The cast base of a table-top robot is open underneath through a 102 mm hole, and this part closes it so that dust and fingers stay away from the 200 V motor wiring. It lies in a round recess in the sole, 126 mm across and 3.5 mm deep from the table face, whose floor has four M3 threads, 8 mm deep, on a 112 mm circle. Only the sole may touch the table, so nothing may stand out of the recess; the part sees handling loads only, works indoors, must come off for service, and is needed 800 times a year.

This is a flat lid with no load, so it is a disc laser cut from 3 mm DC01 sheet, then countersunk, tumbled and zinc plated.

- **Diameter 125 mm.** This leaves 0.5 mm all round in the 126 mm recess and laps the 102 mm opening by 11.5 mm.
- **Thickness 3 mm.** In a recess 3.5 mm deep the lid stays 0.5 mm clear of the table, so the robot always stands on its machined sole.
- **Screws.** Any raised head would touch the table, so the four 3.4 mm holes on the 112 mm circle are countersunk at 90° to 6.8 mm. The countersink takes 1.7 mm of the sheet and leaves 1.3 mm of straight hole under each M3 head.

The part in CadQuery (millimetres):

```python
"""Bottom plate. Its countersunk underside is on z = 0, which lies 0.5 above the table face."""

import cadquery as cq

CLEAR = {2: 2.4, 2.5: 2.9, 3: 3.4, 4: 4.5, 5: 5.5, 6: 6.6}
BOTTOM_D, BOTTOM_T, BOTTOM_PCD = 125, 3, 112
COUNTERSINK = 6.8

plate = (
    cq.Workplane("XY")
    .circle(BOTTOM_D / 2)
    .extrude(BOTTOM_T)
    .faces("<Z")
    .workplane(origin=(0, 0, 0))
    .polarArray(BOTTOM_PCD / 2, 45, 360, 4)
    .cskHole(CLEAR[3], COUNTERSINK, 90)
)

result = plate
```
